A fan blows outdoor air through a condenser and out through the vents in the rear panel. None of it may slip round the coil's edge to the vents and so miss the fins. A seal closes the gap between coil and panel.

Datum: x from the unit's middle, y back from its front face, z from its underside; mm.

- Panel's inner face: y 230.8. Coil's rear face: y 225.5
- Coil's outline: x -186 to 208, z 365 to 1115
- Vents fill x -176.5 to 198.5 and z 375 to 1105, and must stay open
- Embossed ribs, hollow on the inside, start beyond z 352.5 and 1127.5; the seal needs flat sheet
- The thin panel is held only at its rim and must not bow
- Outdoors, -5 to 55 °C, damp
- 2,000 a year

The gap is 5.3 mm. I use foam 8 mm thick, so it is squeezed by a third and still seals if panel or coil lies a little off.

It must be soft. The coil presses on about 200 cm² of it; at 4 kPa, which open-cell polyurethane gives, that is some 80 N on the panel. A firm rubber foam at 20 kPa would push with 400 N and bow the sheet.

The frame is 18 mm wide and centred on the coil's edge, 9 mm over the coil and 9 mm outside. Inward it stops just short of the vents, and outward 3.5 mm short of the ribs. That gives an outline of 412 x 768 mm.

It is cut in one piece on a steel-rule die, so there are no corner joints to leak. The adhesive backing holds it on the panel.

The part in CadQuery (millimetres):

```python
"""Condenser seal."""

import cadquery as cq

SHEET = 1.2  # the panel's thickness
DEPTH = 232
REAR = DEPTH - SHEET
GASKET_W = 18
TUBE_PITCH = 25
COIL_X = (-186, 208)  # between the end plates
COND_TUBES = 30
COND_Z = (365, 365 + COND_TUBES * TUBE_PITCH)
COND_SEAL_T = 8


def facing(y):
    """The plane at y as seen from the front: x and z across it, its normal forward."""
    return cq.Workplane("XZ", origin=(0, y, 0))


u = (COIL_X[0] - GASKET_W / 2, COIL_X[1] + GASKET_W / 2)
v = (COND_Z[0] - GASKET_W / 2, COND_Z[1] + GASKET_W / 2)
t = COND_SEAL_T
width = GASKET_W

result = (
    facing(REAR)
    .center(sum(u) / 2, sum(v) / 2)
    .rect(u[1] - u[0], v[1] - v[0])
    .rect(u[1] - u[0] - 2 * width, v[1] - v[0] - 2 * width)
    .extrude(t)
)
```
